- A drone's battery slides in from the tail and hangs by its flanges from two rails, one each side. Design the rail; 200 a year, and one design should serve both sides.
- Datum: the aircraft's centreline, the underside of the frame plate, and the middle of the rail's length.
- Battery: flange edges 51 mm from the centreline, flange 1.6 mm thick with its underside 5.8 mm below the plate; the body's side is 43.8 mm from the centreline.
- M3 frame bolts come down 59 mm from the centreline, 109 mm before and behind the middle; they suit feet 7 mm thick.
- One 2.9 mm tapping screw, 58 mm out and 160 mm behind the middle, must hold the plate's rear tongue down on the rail.
- The battery, 3.8 kg, is offered by hand, up to 3 mm off sideways and 2 mm in height. At full thrust, with the aircraft empty, it weighs 2.7 times as much.

Sliding contact and a funnel-shaped groove point to sintered PA12: it runs well on aluminium flanges and needs no tool for 200 a year.

The rail is 338 mm long with a 9 x 9 mm section. Its groove is 2.4 mm high, so a 1.6 mm flange has 0.8 mm of play, and 0.4 mm sideways. The lips are 5.9 mm deep and stay 1.7 mm off the battery's body. The load is small: 3.8 kg at 2.7 times its weight is 100 N, or 50 N a rail, spread along the lower lip.

Over the last 16 mm the groove opens by 4 mm sideways and 2.5 mm up and down, to catch a battery offered out of line. Both ends have this funnel and both have a screw boss, though each rail uses one of each. That makes it symmetrical end for end, so the same piece, turned round, is the other side's rail. Two feet, 12 x 20 mm, take the frame bolts outside the groove.

The part in CadQuery (millimetres):

```python
"""Battery rail. The right rail, held by the frame bolts; z = 0 at the underside of the frame plate. Turned end for end it is the left one."""

import cadquery as cq

TUBE = 20
SPAR_Z = 282
DECK = 1
SPAR_BOTTOM = SPAR_Z - TUBE / 2
DECK_BOTTOM = SPAR_BOTTOM - DECK
M3_CLEAR = 3.4
TAPPING_PILOT = 2.3
RAIL_BOLT = 59
FOOT_T = 7
SKID_Y = 218
PACK_TOP = 266
PACK_SHEET = 0.8
PACK_FLANGE = 102
RAIL_Y, RAIL_L, RAIL_X, RAIL_W, RAIL_H, RAIL_PLAY = SKID_Y / 2, 338, 45.5, 9, 9, 0.4
RAIL_MOUTH = (4, 16, 2.5)  # how far the groove flares sideways, along and in height
RAIL_SCREW = (58, 160)  # holds the frame plate's rear tongue
SIDES = (1, -1)

floor, roof = PACK_TOP - PACK_SHEET - DECK_BOTTOM, PACK_TOP + PACK_SHEET + 2 * RAIL_PLAY - DECK_BOTTOM
end, groove, (wider, mouth, higher) = RAIL_L / 2, PACK_FLANGE / 2 + RAIL_PLAY, RAIL_MOUTH

# its ends splay out
half = [(RAIL_X + RAIL_W, end - mouth), (RAIL_X + RAIL_W + wider, end), (RAIL_X + wider, end), (RAIL_X, end - mouth)]
bolts = [(RAIL_BOLT, s * RAIL_Y) for s in SIDES]
screws = [(RAIL_SCREW[0], s * RAIL_SCREW[1]) for s in SIDES]
rail = (
    cq.Workplane("XY")
    .polyline(half + [(x, -y) for x, y in half[::-1]])
    .close()
    .extrude(-RAIL_H)
    .pushPoints(bolts)
    .rect(12, TUBE)
    .extrude(-FOOT_T)
    .pushPoints(bolts)
    .hole(M3_CLEAR)
    .pushPoints(screws)
    .circle(4)
    .extrude(-(RAIL_H + 1.5))
    .pushPoints(screws)
    .hole(TAPPING_PILOT)
)

# the groove, a funnel at both ends
narrow = (2 * groove, roof - floor)
wide = (2 * (groove + wider), roof - floor + 2 * higher)
funnel = (
    cq.Workplane("XZ", origin=(0, end, (floor + roof) / 2))
    .rect(*wide)
    .workplane(offset=mouth)
    .rect(*narrow)
    .workplane(offset=2 * (end - mouth))
    .rect(*narrow)
    .workplane(offset=mouth)
    .rect(*wide)
    .loft(ruled=True)
)

result = rail.cut(funnel)
```
